In the hub of a centrifuge rotor sits a captive nut. When the user unscrews it from the motor shaft, its flange must push up against something, so that the rotor comes off the shaft's cone; a stuck cone can take 800 N. Design that stop. The hub is hardened 420 stainless steel and has a bore 19.00 mm across and 10 mm deep, open at the top; grooves outside leave as little as 1.8 mm of wall round it. Measured from the bore's floor, the flange, 16.5 mm across, has its top at -0.3 mm, and the nut's head, 11.4 mm across, rises to +8.7 mm and must turn freely. The stop stays in for good, through daily use and autoclaving at 121 °C. Annual quantity: 6,000.

A plain pressed ring needs no thread or screws in a small bore. I turn it from 420, the hub's own steel, so both grow alike in the autoclave and the fit does not change. It is hardened and ground to 19.04 mm.

That 0.04 mm of press gives about 40 MPa even where the hub's wall is thinnest. Over the 3.4 mm where the ring has its full wall, with friction of 0.12, it holds 40 x π x 19 x 3.4 x 0.12 = 970 N, more than the load, and the thinner part above adds to that. A slim taper at the lower end, 0.3 mm deep over 0.8 mm, starts it straight.

The bore is 15 mm. It overlaps the flange by 0.75 mm all round and clears the turning head by 1.8 mm. The ring is 7.4 mm high and lies below the hub's top. Its upper end opens in a cone.

CAD program (CadQuery, mm):

```python
"""Nut retainer. The floor of the hub's bore, on which the ring stands, is at z = 38.8; z points up, out of the bore."""

import cadquery as cq

RETAINER_D, RETAINER_BORE, RETAINER_TOP, RETAINER_CONE = 19, 15, 46.2, 3.2
RETAINER_Z, RETAINER_PRESS = 38.8, 0.04
PRESS_R = (RETAINER_D + RETAINER_PRESS) / 2
RETAINER_OUTSIDE = [(PRESS_R - 0.3, RETAINER_Z), (PRESS_R, RETAINER_Z + 0.8), (PRESS_R, RETAINER_TOP)]
RETAINER_INSIDE = [(PRESS_R - 0.3, RETAINER_TOP), (RETAINER_BORE / 2, RETAINER_TOP - RETAINER_CONE), (RETAINER_BORE / 2, RETAINER_Z)]
outline = RETAINER_OUTSIDE + RETAINER_INSIDE

result = cq.Workplane("XZ").polyline(outline).close().revolve(360, (0, 0, 0), (0, 1, 0))
```
